Needed: the pin that locks a toilet frame's crossbar in its socket. It drops vertically through four steel walls, each 1.2 mm thick: the socket, 25 mm outside, and the 22 mm bar within it. All holes are 6.5 mm before coating and may be slightly out of line when the user pushes the pin in.

Measure from the socket's axis. A plastic clip is moulded round the pin's upper end and must be able to lift it out. The clip has room for the pin up to 16 mm above the axis and 9 mm across. Below, the pin may reach 25 mm.

The bar can push or pull with 1,610 N across the pin. The pin is handled with damp fingers and must not rust. Volume: 160,000 a year.

With 1,610 N in double shear, a 6 mm pin sees 1,610 / (2 × 28.3) = 28 MPa, so plain C10C cold-heading steel is ample. A 6 mm shank also keeps clearance in the 6.5 mm holes once they are coated.

At this volume the pin is cold headed in two blows, one for the tip and one for the head, then tumbled and nickel plated against rust. There is no machining.

The tip is rounded to 2.4 mm, so it finds holes that are slightly out of line. It ends 20 mm below the axis. The full diameter runs to 17.6 mm, well past the lowest wall at 12.5 mm.

The head is 8 mm across and 1.8 mm high, with its top 15.6 mm above the axis. Its 1 mm shoulder gives the moulded plastic an edge to pull on, and its corners are rounded to 0.4 mm to spare the plastic.

The model, in FreeCAD:

```python
"""Clip pin."""

import FreeCAD as App
import Part
from FreeCAD import Vector

PIN_D, PIN_TIP, PIN_TIP_R = 6, 20, 2.4
PIN_NECK, PIN_HEAD_D, PIN_HEAD_H = 13.8, 8, 1.8  # head inside the clip's crown


def line(start, end):
    """Straight edge between two (x, z) points."""
    return Part.makeLine(Vector(start[0], 0, start[1]), Vector(end[0], 0, end[1]))


def quarter(start, center, end):
    """Quarter circle between two (x, z) points, about a third."""
    a, c, b = (Vector(x, 0, z) for x, z in (start, center, end))
    middle = c + ((a - c) + (b - c)).normalize() * (a - c).Length
    return Part.Arc(a, middle, b).toShape()


def pin_profile():
    """Half the pin, about the axis of the socket that it passes through."""
    r, head, top = PIN_D / 2, PIN_HEAD_D / 2, PIN_NECK + PIN_HEAD_H
    edge_r = 0.4
    tip_x, tip_z = r - PIN_TIP_R, PIN_TIP_R - PIN_TIP
    edges = [
        line((0, -PIN_TIP), (tip_x, -PIN_TIP)),
        quarter((tip_x, -PIN_TIP), (tip_x, tip_z), (r, tip_z)),
        line((r, tip_z), (r, PIN_NECK - edge_r)),
        quarter(
            (r, PIN_NECK - edge_r),
            (r + edge_r, PIN_NECK - edge_r),
            (r + edge_r, PIN_NECK),
        ),
        line((r + edge_r, PIN_NECK), (head - edge_r, PIN_NECK)),
        quarter(
            (head - edge_r, PIN_NECK),
            (head - edge_r, PIN_NECK + edge_r),
            (head, PIN_NECK + edge_r),
        ),
        line((head, PIN_NECK + edge_r), (head, top - edge_r)),
        quarter((head, top - edge_r), (head - edge_r, top - edge_r), (head - edge_r, top)),
        line((head - edge_r, top), (0, top)),
        line((0, top), (0, -PIN_TIP)),
    ]
    return Part.Face(Part.Wire(edges))


pin = pin_profile().revolve(Vector(0, 0, 0), Vector(0, 0, 1), 360)

result = pin
Part.show(result)
```
